- Takes the drive off a small DC motor in a hobby gearbox. Datum: motor's front face, along its shaft.
- Shaft: 2.0 mm steel, ending at 9.5, with a straight knurl of 2.1 over the crests from 3.6 to 7.6.
- The motor's front boss reaches 1.6.
- Meshes at a right angle with a 32-tooth crown gear, module 0.5, at 3.2 to 1. The crown's teeth cross the shaft between 5.0 and 6.0, with their tips 2.1 from the shaft's axis and their roots 3.3.
- Turns in a 6.8 mm round opening between the case's halves, into which it is laid sideways with the motor.
- 9,600 rpm, about 2 N on a tooth at stall, greased.
- Must not slip on the shaft, even with a bore 0.05 mm too large.
- 80,000 a year.

A ratio of 3.2 against 32 teeth makes this a 10-tooth gear. Moulded acetal runs quietly against the crown gear, and bears the 2 N at stall: with 1 mm of a tooth's width in mesh, that is some 23 MPa at its root, against about 60 at yield.

With so few teeth, the root circle is only 3.9 mm across. A profile shift of 0.3 lifts the teeth outward, which leaves a ring almost 1 mm thick round the shaft. The tips then measure 6.2 mm, which clears the crown's roots by 0.2 mm and the case's opening by 0.3 mm all round.

The bore is 1.97 mm. Its light press on the shaft's plain end lines the gear up as it goes on, and the knurl's crests, 0.13 mm larger, then bite in, hold it true and drive it. With the bore 0.05 mm oversize they still bite 0.08 mm. A lead-in at one end starts the pressing.

The pinion is 4 mm long, the length of the knurl, and overlaps the crown's teeth by at least 1.4 mm on each side, so a small error in its place on the shaft does no harm.

The part in FreeCAD (millimetres):

```python
"""Motor pinion, along z. z = 0 is its end toward the motor, with the lead-in, 3.6 from the motor's front face."""

import math
import FreeCAD as App
import Part
from FreeCAD import Vector

LEAD_IN = 0.3
MODULE, PRESSURE_ANGLE, BACKLASH, ROOT_ROUND = 0.5, math.radians(20), 0.07, 0.1
MOTOR_TEETH = 10
MOTOR_FORM = (0.3, 0.9, 1.4)
MOTOR_PINION_L = 4
PINION_PRESS = 0.03
MOTOR_SHAFT_D = 2


def polar(radius, angle, z):
    return Vector(radius * math.cos(angle), radius * math.sin(angle), z)


def half_tooth(teeth, shift, radius):
    """Half the angle that an involute tooth spans at that radius."""
    pitch_r = MODULE * teeth / 2
    pressure = math.acos(min(1, pitch_r * math.cos(PRESSURE_ANGLE) / radius))
    thickness = MODULE * (math.pi / 2 + 2 * shift * math.tan(PRESSURE_ANGLE)) - BACKLASH
    return thickness / (2 * pitch_r) + math.tan(PRESSURE_ANGLE) - PRESSURE_ANGLE - math.tan(pressure) + pressure


def gear_outline(teeth, form, z):
    """A spur gear at height z, with a tooth on +x."""
    shift, addendum, dedendum = form
    pitch_r = MODULE * teeth / 2
    tip, root = pitch_r + MODULE * (addendum + shift), pitch_r - MODULE * (dedendum - shift)
    heel, foot = root + ROOT_ROUND, pitch_r * math.cos(PRESSURE_ANGLE)
    flank = [(r, half_tooth(teeth, shift, r)) for r in (foot, (foot + tip) / 2, tip)]
    step, span = 2 * math.pi / teeth, flank[0][1]
    edges = []
    for middle in (k * step for k in range(teeth)):
        rising = [polar(r, middle - angle, z) for r, angle in flank]
        falling = [polar(r, middle + angle, z) for r, angle in reversed(flank)]
        heel_start, heel_end = polar(heel, middle - span, z), polar(heel, middle + span, z)
        edges += [
            Part.LineSegment(heel_start, rising[0]).toShape(),
            Part.Arc(*rising).toShape(),
            Part.LineSegment(rising[-1], falling[0]).toShape(),
            Part.Arc(*falling).toShape(),
            Part.LineSegment(falling[-1], heel_end).toShape(),
            Part.Arc(heel_end, polar(root, middle + step / 2, z), polar(heel, middle + step - span, z)).toShape(),
        ]
    return Part.Face(Part.Wire(edges))


def bore(diameter, low, high):
    """A hole with a lead-in at its lower end."""
    lead_in = Part.makeCone(diameter / 2 + LEAD_IN, diameter / 2, LEAD_IN, Vector(0, 0, low))
    hole = Part.makeCylinder(diameter / 2, high - low - LEAD_IN, Vector(0, 0, low + LEAD_IN))
    return lead_in.fuse(hole)


pinion = gear_outline(MOTOR_TEETH, MOTOR_FORM, 0).extrude(Vector(0, 0, MOTOR_PINION_L))
pinion = pinion.cut(bore(MOTOR_SHAFT_D - PINION_PRESS, 0, MOTOR_PINION_L))

result = pinion
Part.show(result)
```
